- Lower half of an enclosed toggle clamp's head; 1,000 a year, among weld spatter.
- Datum: shaft axis and parting plane; x to the back, y away from the cylinder, depth downward.
- Shaft bush 18 x 7 at depth 7.1 to 14.1, O-ring 14 x 1.2 below. Crank: sweep radius 24.5, depth 7.
- Rod axis x 19. Roller 14 x 8, depth 5.6 to 13.6, y -23.6 to 18.7, where it pushes 2.1 kN toward +x; pin head to depth 14.7.
- Crank lug stops at x -6.5, y 21, depth 4.8, adjustably.
- Brackets 28 wide on x -3 and 41, centred y -31: M5 at y ±9, 5 mm dowel midway, depth 12.5.
- Cylinder flange at y -67: M4 at x 19 ±20.5, depth 11; pilot 17.95.
- Release pin 6.2 on the rod axis, captive.
- Side plug at x 6, y -31: snaps into a 5 mm hole through the floor, the pilot hole for an optional hand lever.
- Sensor tray: x 27 to 38.8, y -63.1 to -8, depth 1.9; its tenon, x 32 to 36, runs on to y -4.8 at the same depth; exits backward; box M3 at y -49.5, depth 12.5.
- Arm legs sweep at depth 18.1.

The half must hold a roller's thrust and the shaft's reaction in one piece, and stay light. Aluminium 6061 milled from plate does that without a casting die.

It is 17 mm thick, which leaves the arm's legs 1.1 mm. The main room is 7.5 mm deep, 0.5 more than the crank. The roller channel is 14.1 mm wide and 15 deep, so the pin's head clears its floor by 0.3 mm and 2 mm of wall remain.

A steel roller under 2.1 kN would dent aluminium: contact is about 850 MPa, yield 276. So a slot beside the channel takes a 3.5 mm hardened strip. Behind it, at the height of the peak load, lie about 9 mm of metal.

Each bracket recess is cut 28.05 mm long, so a 28 mm bracket drops in. The stop is an M5 set screw through the nose, which can be adjusted from outside. Five counterbored M3 holes and two 4 mm dowel holes join the halves.

The part in build123d (millimetres):

```python
"""Lower housing."""

from math import cos, radians, sin, sqrt, tan
from build123d import *

LEAD_IN = 0.3                   # chamfer at the mouth of holes
PRESS, SLIP = 0.02, 0.02        # reamed under or over a dowel's size
PITCH = {3: 0.5, 4: 0.7, 5: 0.8, 6: 1.0}
CLEARANCE = {3: 3.4, 4: 4.5, 5: 5.5, 6: 6.6}
ROD_X = 19                      # shaft to rod axis
CRANK, LINK = 18, 19
OPENING = 105
OVER_CENTRE = 0.7               # rod travel past dead centre
CLEVIS_W = 14
FORK_L = 19
ROLLER_D = 14
END_FLOAT = 0.1
PIN_HEAD_T = 1


def rod_pin_y(opening):
    """Where the rod pin stands when the arm is so many degrees open."""
    a = radians(90 - opening)
    return CRANK * sin(a) - sqrt(LINK ** 2 - (ROD_X - CRANK * cos(a)) ** 2)


PIN_CLOSED = CRANK + OVER_CENTRE
PIN_OPEN = rod_pin_y(OPENING)
BUSH_SEAT = 18
BUSH_L = 7
SEAL_ROOM_D, SEAL_ROOM_L, LIP_D = 16, 1.6, 14.5                 # for O-ring 14 x 1.2
BUSH_Z = CLEVIS_W / 2 + END_FLOAT
HALF_T = 17
HEAD_TOP, HEAD_BOTTOM, NOSE_X = 32, -67, -16
FACE_GAP, RECESS_DEPTH, RECESS_TOP, RECESS_L = 44, 3, -17, 28
RECESS_PLAY = 0.05              # the recess is 28 +0.1 across both halves, so each is cut to the middle of that band
HEAD_R, SHOULDER_Y, SHOULDER_R, CHIN_R, SLOPE = 16, 10, 20, 30, 30
FRONT_FACE, BACK_FACE = ROD_X - FACE_GAP / 2, ROD_X + FACE_GAP / 2
FRONT_X, BACK_X = FRONT_FACE - RECESS_DEPTH, BACK_FACE + RECESS_DEPTH
RECESS_Y = RECESS_TOP - RECESS_L / 2
HEAD_OUTLINE = [(FRONT_X, HEAD_BOTTOM), (BACK_X, HEAD_BOTTOM), (BACK_X, SHOULDER_Y, SHOULDER_R),
                (BACK_X - (HEAD_TOP - SHOULDER_Y) * tan(radians(SLOPE)), HEAD_TOP, HEAD_R),
                (NOSE_X, HEAD_TOP, HEAD_R), (NOSE_X, 0, CHIN_R), (FRONT_X, RECESS_TOP)]
MOUNT_M = 5
MOUNT_Z = 12.5
MOUNT_PITCH = 18
MOUNT_THREAD = 9.3
MOUNT_YS = (RECESS_Y + MOUNT_PITCH / 2, RECESS_Y - MOUNT_PITCH / 2)
LOCATOR_D, LOCATOR_FRONT, LOCATOR_BACK = 5, 5.1, 5.4            # reamed depths
ROOM_DEPTH, ROOM_R, ROOM_TOP, ROOM_BOTTOM, ROOM_LEFT, ROOM_NOSE, TRACK_WALL = 7.5, 3.3, 26.5, -64, 11, -7.3, 29.5
ROOM_OUTLINE = [(ROOM_LEFT, ROOM_BOTTOM, ROOM_R), (TRACK_WALL, ROOM_BOTTOM, ROOM_R), (TRACK_WALL, ROOM_TOP, ROOM_R),
                (ROOM_NOSE, ROOM_TOP, ROOM_R), (ROOM_NOSE, 17, 10), (-10.9, -1.8, 8), (-6.4, -9.3, 8), (ROOM_LEFT, -11.6, 1),
                (ROOM_LEFT, -19.5, 1), (1, -19.5, ROOM_R), (1, -50, ROOM_R), (ROOM_LEFT, -50, 1)]
CHANNEL_W, CHANNEL_DEPTH, CHANNEL_LEAD_IN = ROLLER_D + 0.1, 14, 0.4
CHANNEL_YS = (PIN_OPEN - 0.3, PIN_CLOSED + 0.3)                                     # centres of its round ends
STRIP_T = 3.5
STRIP_PLAY = 0.04
STRIP_SEAT_YS, STRIP_SEAT_R, STRIP_MOUTH = (-32.5, ROOM_TOP), 1.6, 4
HOUSING_M = 3
COUNTERBORE_D = 6
COUNTERBORE_DEPTH = 3.4
HOUSING_SCREWS = [(-11.7, 13), (34.5, 14), (34.5, 3), (1.5, -14.3), (6.5, -56.5)]
DOWEL_D, DOWEL_L, DOWELS = 4, 12, [(40, -2), (-1.2, -51.5)]
STOP_M = 5
STOP_Y = 21
STOP_Z = -4.8
STOP_SEAT_X = -13.9
PLUG_AT = (6, RECESS_Y)
PLUG_BORE = 5
RELEASE_BORE = 6.3
BUTTON_ROOM_D, BUTTON_ROOM_DEPTH = 11.5, 2
RELEASE_GROOVE_D, RELEASE_GROOVE_W = 8.2, 1.5       # in the housing, for O-ring 6 x 1.2
RELEASE_GROOVE_Y = (ROOM_TOP + HEAD_TOP - BUTTON_ROOM_DEPTH) / 2
CYLINDER_M = 4
FLANGE_SCREW_X = 20.5
FLANGE_SCREW_Z = 11
FLANGE_THREAD = 9.2
GLAND_SEAT = 18
PILOT_L = 3
FLAG_T = 1
FLAG_REACH = 17
FLAG_W = 6
BOX_END = -73
BOX_L = 27
EAR_L = 7
BOX_M = 3
BOX_SCREW_Z = 12.5
BOX_THREAD = 5.8
BOX_SCREW_Y = BOX_END + BOX_L - EAR_L / 2
SETTING = 0.7                   # slots under the box's screws shift the switch points so far each way
SWITCH_L = 16
SWITCH_H = 4.7
SPOT_Y = 5
FLAG_EDGE = FLAG_W - FLAG_REACH - FLAG_T - FORK_L               # the flag's leading edge from the rod pin
CLOSED_AT = CRANK + OVER_CENTRE / 2                             # rod pin when the flag half covers the "closed" spot
SWITCH_YS = (-53.5, CLOSED_AT + FLAG_EDGE - SPOT_Y)             # open, closed
BOARD_T = 1.2
BOARD_X = 32.9
BOARD_W = 8.6
FOOT_TOP = -54.8
BOARD_RIGHT = BOARD_X + BOARD_W / 2
BOARD_TOP = SWITCH_YS[1] + SWITCH_L / 2
CARRIER_WALL = 1.2
CARRIER_FLOOR = 1.3
CARRIER_GAP = 0.4
CARRIER_RIM, CARRIER_UNDER, CARRIER_EDGE = BOARD_T / 2 + SWITCH_H, BOARD_T / 2 + CARRIER_FLOOR, CARRIER_GAP + CARRIER_WALL
CARRIER_RIGHT = BOARD_RIGHT + CARRIER_EDGE
CARRIER_FOOT = FOOT_TOP + CARRIER_EDGE
CARRIER_TOP = BOARD_TOP + CARRIER_EDGE
TENON_XS = (32, 36)
TENON_END = CARRIER_TOP + 3.3
POCKET_PLAY, POCKET_FLOAT, POCKET_R = 0.2, 0.6, 1.6             # the sensor tray floats outward until its box is screwed tight
POCKET_DEPTH = {1: CARRIER_RIM + POCKET_PLAY, -1: CARRIER_UNDER}
POCKET_X, POCKET_TOP, WINDOW_TOP = CARRIER_RIGHT + POCKET_FLOAT, CARRIER_TOP + SETTING + POCKET_PLAY, CARRIER_FOOT + SETTING + POCKET_PLAY
POCKET_OUTLINE = [(ROD_X, ROOM_BOTTOM), (BACK_X + 10, ROOM_BOTTOM), (BACK_X + 10, WINDOW_TOP), (POCKET_X, WINDOW_TOP),
                  (POCKET_X, POCKET_TOP, POCKET_R), (ROD_X, POCKET_TOP)]


def rounded(corners, plane=Plane.XY):
    """A face through corners (x, y) or (x, y, radius)."""
    with BuildSketch() as face:
        Polygon(*[c[:2] for c in corners], align=None)
        for corner in corners:
            if len(corner) == 3:
                fillet(face.vertices().sort_by_distance((*corner[:2], 0))[0], corner[2])
    return plane * face.sketch


def oblong(x0, y0, x1, y1, r=0, plane=Plane.XY):
    """A rectangle between two corners, with round corners if r is given."""
    return rounded([(x, y, r) if r else (x, y) for x, y in ((x0, y0), (x1, y0), (x1, y1), (x0, y1))], plane)


def section(points):
    """The half section (radius, z) of a round piece."""
    return rounded(points, Plane.XZ)


def hole(d, depth, lead_in=LEAD_IN, core=None, core_depth=None):
    """The room of a hole that runs from z = 0 downward, with a chamfered mouth; a narrower core may run on below it."""
    mouth = [(d / 2 + lead_in, 0), (d / 2, -lead_in)] if lead_in else [(d / 2, 0)]
    floor = [(core / 2, -depth), (core / 2, -core_depth), (0, -core_depth)] if core else [(0, -depth)]
    with BuildPart() as room:
        revolve(section([(0, 0), *mouth, (d / 2, -depth), *floor]), Axis.Z)
    return room.part


def drill_depth(m, thread):
    return thread + 1.6 * PITCH[m]


def tapped(m, thread):
    """A blind metric thread with its tap drill's hole."""
    return hole(m, thread, 0, round(m - PITCH[m], 2), drill_depth(m, thread))


def reamed(d, depth):
    """A blind reamed hole; its drill goes 0.6 deeper."""
    return hole(d, depth, LEAD_IN, round(d - 0.2, 1), depth + 0.6)


def facing(normal, *points):
    """Places on a face that looks along normal."""
    return [Plane(origin=p, z_dir=normal).location for p in points]


def channel_face():
    with BuildSketch() as face:
        with Locations((ROD_X, sum(CHANNEL_YS) / 2)):
            SlotCenterToCenter(CHANNEL_YS[1] - CHANNEL_YS[0], CHANNEL_W, rotation=90)
    return face.sketch


def channel_depth(side):
    """The lower channel also takes the rod pin's head."""
    return CHANNEL_DEPTH if side > 0 else CHANNEL_DEPTH + PIN_HEAD_T


def strip_seat_face():
    return oblong(TRACK_WALL - STRIP_T - STRIP_PLAY, STRIP_SEAT_YS[0], TRACK_WALL, STRIP_SEAT_YS[1], STRIP_SEAT_R)


def strip_mouth_face():
    """Where the strip's seat opens into the roller channel."""
    return oblong(TRACK_WALL - 2 * STRIP_T, CHANNEL_YS[0] - STRIP_MOUTH, TRACK_WALL, CHANNEL_YS[1] + STRIP_MOUTH, STRIP_SEAT_R)


def socket_face():
    """The room of the carrier's tenon."""
    return oblong(TENON_XS[0] - 0.1, POCKET_TOP - 5, TENON_XS[1] + POCKET_FLOAT, TENON_END + SETTING + POCKET_PLAY, POCKET_R)


def housing_half(side):
    """What both halves share. side is 1 above the parting plane, -1 below it."""
    inward, outward = (0, 0, side), (0, 0, -side)
    with BuildPart() as half:
        extrude(rounded(HEAD_OUTLINE), HALF_T, dir=inward)
        for x in (FRONT_FACE - RECESS_DEPTH, BACK_FACE + RECESS_DEPTH):
            with Locations((x, RECESS_Y, 0)):
                Box(2 * RECESS_DEPTH, RECESS_L + RECESS_PLAY, 2 * HALF_T, mode=Mode.SUBTRACT)
        extrude(rounded(ROOM_OUTLINE), ROOM_DEPTH, dir=inward, mode=Mode.SUBTRACT)
        extrude(rounded(POCKET_OUTLINE), POCKET_DEPTH[side], dir=inward, mode=Mode.SUBTRACT)
        extrude(channel_face(), channel_depth(side), dir=inward, mode=Mode.SUBTRACT)
        extrude(Pos(0, 0, side * (ROOM_DEPTH + CHANNEL_LEAD_IN)) * channel_face(), CHANNEL_LEAD_IN, dir=outward, taper=-45, mode=Mode.SUBTRACT)
        for face in (strip_mouth_face(), strip_seat_face()):
            extrude(face, CHANNEL_DEPTH, dir=inward, mode=Mode.SUBTRACT)
        seat = BUSH_Z + BUSH_L - ROOM_DEPTH
        with Locations(*facing(outward, (0, 0, side * ROOM_DEPTH))):
            add(hole(BUSH_SEAT, seat, LEAD_IN, SEAL_ROOM_D, seat + SEAL_ROOM_L), mode=Mode.SUBTRACT)
            Hole(LIP_D / 2, HALF_T)
        with Locations(*facing(inward, (*PLUG_AT, side * HALF_T))):
            add(hole(PLUG_BORE, HALF_T), mode=Mode.SUBTRACT)
        fit = SLIP if side > 0 else -PRESS
        spare = 0.5 if side > 0 else 0
        with Locations(*facing(outward, *[(x, y, 0) for x, y in DOWELS])):
            add(reamed(DOWEL_D + fit, DOWEL_L / 2 + spare), mode=Mode.SUBTRACT)
        with Locations(*facing((0, 1, 0), (ROD_X, HEAD_TOP, 0))):
            CounterBoreHole(RELEASE_BORE / 2, BUTTON_ROOM_D / 2, BUTTON_ROOM_DEPTH, HEAD_TOP - ROOM_TOP + 1)
        with Locations(*facing((0, 1, 0), (ROD_X, RELEASE_GROOVE_Y, 0))):
            Cylinder(RELEASE_GROOVE_D / 2, RELEASE_GROOVE_W, mode=Mode.SUBTRACT)
        with Locations(*facing((0, -1, 0), (ROD_X, HEAD_BOTTOM, 0))):
            Hole(GLAND_SEAT / 2, PILOT_L + 0.5)
        for x, way, depth in ((FRONT_FACE, -1, LOCATOR_FRONT), (BACK_FACE, 1, LOCATOR_BACK)):
            with Locations(*facing((way, 0, 0), *[(x, y, side * MOUNT_Z) for y in MOUNT_YS])):
                add(tapped(MOUNT_M, MOUNT_THREAD), mode=Mode.SUBTRACT)
            with Locations(*facing((way, 0, 0), (x, RECESS_Y, side * MOUNT_Z))):
                add(reamed(LOCATOR_D, depth), mode=Mode.SUBTRACT)
        with Locations(*facing((0, -1, 0), *[(ROD_X + k * FLANGE_SCREW_X, HEAD_BOTTOM, side * FLANGE_SCREW_Z) for k in (-1, 1)])):
            add(tapped(CYLINDER_M, FLANGE_THREAD), mode=Mode.SUBTRACT)
        with Locations(*facing((1, 0, 0), (BACK_X, BOX_SCREW_Y, side * BOX_SCREW_Z))):
            add(tapped(BOX_M, BOX_THREAD), mode=Mode.SUBTRACT)
    return half.part


with BuildPart() as half:
    add(housing_half(-1))
    extrude(socket_face(), CARRIER_UNDER, dir=(0, 0, -1), mode=Mode.SUBTRACT)
    with Locations(*facing((-1, 0, 0), (NOSE_X, STOP_Y, STOP_Z))):
        add(hole(COUNTERBORE_D, STOP_SEAT_X - NOSE_X, 0, STOP_M, ROOM_NOSE + 1 - NOSE_X), mode=Mode.SUBTRACT)
    with Locations(*facing((0, 0, -1), *[(x, y, -HALF_T) for x, y in HOUSING_SCREWS])):
        CounterBoreHole(CLEARANCE[HOUSING_M] / 2, COUNTERBORE_D / 2, COUNTERBORE_DEPTH)

result = half.part
```
